Roller conveyors bring pallets to a palletizer and take them away. Each has two side rails, and one design should serve all four.

Heights are from the floor, lengths from the rail's middle.

- Six fixed roller axles, 20 mm thick with M10 threads in their ends, butt against the inner face at 565.5 mm. They stand at 175, 524 and 873 mm either way (pitch 349.25).
- Legs 120 mm wide support the rail at 470 mm, at most 1,411 mm apart.
- Covers and a pallet guide rest on the top at 638 mm. Their M5 screws stand 28 mm outside the inner face, in pairs 30 mm apart, centred at 0 and 740 mm either way. One more pair, for a sensor, is at 143 mm on one side. The covers also hang down to 470 mm, 48 mm outside the inner face, and shut off the space below, so nobody can hold nuts there.
- A 1,500 kg pallet can lie off centre: 8.4 kN on one rail, for a moment all on one axle end.
- The inner side must not catch pallets. 160 a year.

Pallets pass along the inner side, so that has to be a flat wall. I bend a channel from S235 sheet with both 45 mm flanges turned outward: the lower one sits on the legs, the upper one carries the covers, and the axle screws' heads lie between them.

The web is 168 mm high, from legs to covers. Over 1,411 mm the heavier side of a pallet, all on one axle end at mid-span, bends the rail with at most 8.4 kN x 1,411/4 / 43,000 mm³ = 69 MPa, under a third of yield. The axle screws set the thickness: 8.4 kN on an M10 presses a 4 mm web with 210 MPa, just under yield, and 2 mm would see 420.

The rail is 1,936 mm long, 95 past the last axles. Its six axle holes are 11 mm. Eight 6.4 mm holes in the upper flange take pressed-in M5 nuts. All four rails get the holes, and nuts go in only where something is screwed on.

The model, in build123d:

```python
"""Conveyor rail."""

import math
from build123d import *

CLEAR = {3: 3.4, 5: 5.5, 6: 6.6, 8: 9, 10: 11, 12: 13.5, 16: 17.5, 20: 22}  # ISO 273 medium
NUT_PILOT = 6.4  # the hole that a self-clinching nut M5 is pressed into
CHAIN_10B = (15.875, 10.16, 9.65, 19, 14.6, 15)
ROLLER_Z = 565.5
SIDE_PITCH, FIRST_ROLLER_X, RAIL_END = 22 * CHAIN_10B[0], 1270, 95
SIDE_XS = [FIRST_ROLLER_X + k * SIDE_PITCH for k in range(6)]
SIDE_X, SIDE_RAIL = (SIDE_XS[0] + SIDE_XS[-1]) / 2, 5 * SIDE_PITCH + 2 * RAIL_END
RAIL_Y, RAIL_Z, RAIL_FLANGE, RAIL_T = 700, (470, 638), 45, 4
COVER_SCREW_Y = 728
GUIDE_POSTS = (-740, 0, 740)
POST_SCREWS = (-15, 15)
PHOTOCELL_X = 143
COVER_SCREWS, BRACKET_SCREWS = [x + u for x in GUIDE_POSTS for u in POST_SCREWS], [PHOTOCELL_X + u for u in POST_SCREWS]
CUT = Mode.SUBTRACT


def prism(sketch, axis, a, b, mode=Mode.ADD):
    """Extrudes a sketch from a to b along an axis. Its coordinates are (y, z) for X, (x, z) for Y and (x, y) for Z."""
    a, b = sorted((a, b))
    plane = {"X": Plane.YZ.offset(a), "Y": Plane.XZ.offset(-b), "Z": Plane.XY.offset(a)}[axis]
    extrude(plane * sketch, b - a, dir=plane.z_dir, mode=mode)


def face(edges, *openings):
    return Sketch([Face(Wire(edges), [Wire(opening) for opening in openings])])


def pattern(sketch, spots):
    """Copies of a sketch that don't touch each other."""
    return Sketch([(spot if isinstance(spot, Location) else Pos(*spot)) * sketch.face() for spot in spots])


def circles(d, spots=((0, 0),)):
    with BuildSketch(mode=Mode.PRIVATE) as sketch:
        Circle(d / 2)
    return pattern(sketch.sketch, spots)


def outline(*corners):
    """A polygon; a corner's third number is its radius."""
    points, ends = [Vector(*c[:2]) for c in corners], []
    for k, corner in enumerate(corners):
        p, r = points[k], corner[2] if len(corner) > 2 else 0
        u, v = (points[k - 1] - p).normalized(), (points[(k + 1) % len(points)] - p).normalized()
        half = math.acos(max(-1, min(1, u.dot(v)))) / 2
        ends.append((p + u * (r / math.tan(half)), p + (u + v).normalized() * (r / math.sin(half) - r), p + v * (r / math.tan(half))) if r else (p,))
    arcs = [Edge.make_three_point_arc(*here) for here in ends if len(here) > 1]
    return face(arcs + [Edge.make_line(here[-1], there[0]) for here, there in zip(ends, ends[1:] + ends[:1]) if (there[0] - here[-1]).length > 1e-6])


def folded(t, r, *points):
    """The section of a sheet of thickness t, bent with the inside radius r. The sheet lies left of the points."""
    points = [Vector(*p) for p in points]
    ways = [(b - a).normalized() for a, b in zip(points, points[1:])]
    near, far = [], []
    for p, u, v in zip(points, ways[:1] + ways, ways + ways[-1:]):
        turn, q = u.cross(v).Z, p + Vector(-u.Y - v.Y, u.X + v.X) * (t / (1 + u.dot(v)))
        radii = (0, 0) if abs(turn) < 1e-6 else (r + t, r) if turn > 0 else (r, r + t)
        near.append((p.X, p.Y, radii[0]))
        far.append((q.X, q.Y, radii[1]))
    return outline(*near, *far[::-1])


def holes(d, axis, a, b, spots=((0, 0),)):
    prism(circles(d, spots), axis, a, b, CUT)


(z0, z1) = RAIL_Z
with BuildPart() as part:
    prism(folded(RAIL_T, 5, (RAIL_FLANGE, z1), (0, z1), (0, z0), (RAIL_FLANGE, z0)), "X", -SIDE_RAIL / 2, SIDE_RAIL / 2)
    holes(CLEAR[10], "Y", 0, RAIL_T, [(x - SIDE_X, ROLLER_Z) for x in SIDE_XS])
    holes(NUT_PILOT, "Z", z1 - RAIL_T, z1, [(-x, COVER_SCREW_Y - RAIL_Y) for x in COVER_SCREWS + BRACKET_SCREWS])

result = part.part
```
